This jaw links an air cylinder to a removable plate rack. Measure x from the stack's centre line and z from the underside of the surrounding head.

The rack is lowered from above and brings a prong 42 mm wide, at x 67.7 to 70.7, ending at z 15. Inward of the prong, its body starts at z 23.5. The jaw pushes the prong towards the stack with 32 N, and pulls it back 5 mm with up to 26 N.

With the jaw forward, the rod's shoulder is at x 76 and z 21, with an M4 thread 4.5 mm long pointing at the stack. The cylinder's face is at x 81. Rising plates pass at x 64.5, so stay outside that. A sliding shelf lies below, with its top at z 10.5. The bay is 47 mm wide.

The rod can turn in its cylinder; the jaw must not. 720 a year.

The rack must drop in and lift out freely, yet be driven both ways, so the jaw is a block with a slot open at the top. The slot is 3.5 mm wide for the 3 mm prong: 0.1 mm on the pulling side and 0.4 mm on the pushing side. Both lips are bevelled to catch the prong.

The outer wall is 4.9 mm thick, which takes the rod's whole 4.5 mm thread without its end touching the prong. The inner wall stops at z 20.5, under the rack's body. It is 2.6 mm thick and 14 mm wide; 26 N acting 6.1 mm above its foot gives 10 MPa.

The flat underside runs 0.5 mm above the shelf, so the jaw can turn only about 4 degrees on its rod. Its inner face stops at x 65, clear of the plates.

The profile is constant over the 14 mm width, so it is milled from 6061 in few cuts. Hard anodising resists the rubbing of the prong.

CAD program (FreeCAD, mm):

```python
"""Clamp. Its slot takes the prong of the rack's gripper."""

import FreeCAD as App
import Part
from FreeCAD import Vector

NEST_X = 64.2
BAY_X = 81
STROKE = 5
SHELF_H = 12
CLAMP_H = 18
CLAMP_Z = SHELF_H + CLAMP_H / 2
PRONG = (67.7, 70.7)
RIGHT = Vector(1, 0, 0)
AFT = Vector(0, 1, 0)

x0, x1, low = NEST_X + 0.8, BAY_X - STROKE, SHELF_H - 1
corners = [(x0, low), (x1, low), (x1, CLAMP_Z + 8), (PRONG[1] + 1.2, CLAMP_Z + 8), (PRONG[1] + 0.4, CLAMP_Z + 6), (PRONG[1] + 0.4, low + 2.4),
           (PRONG[0] - 0.1, low + 2.4), (PRONG[0] - 0.1, CLAMP_Z - 1.5), (PRONG[0] - 0.9, CLAMP_Z - 0.5), (x0, CLAMP_Z - 0.5)]
outline = Part.makePolygon([Vector(x, -7, z) for x, z in corners + corners[:1]])
clamp = Part.Face(outline).extrude(AFT * 14)

# The two long edges at the bottom of the slot
slot_edges = [e for e in clamp.Edges if abs(e.CenterOfMass.z - (low + 2.4)) < 0.01 and e.Length > 13]
clamp = clamp.makeFillet(1.6, slot_edges)

clamp = clamp.cut(Part.makeCylinder(4 / 2, x1 - PRONG[1], Vector(PRONG[1], 0, CLAMP_Z), RIGHT))

result = clamp
Part.show(result)
```
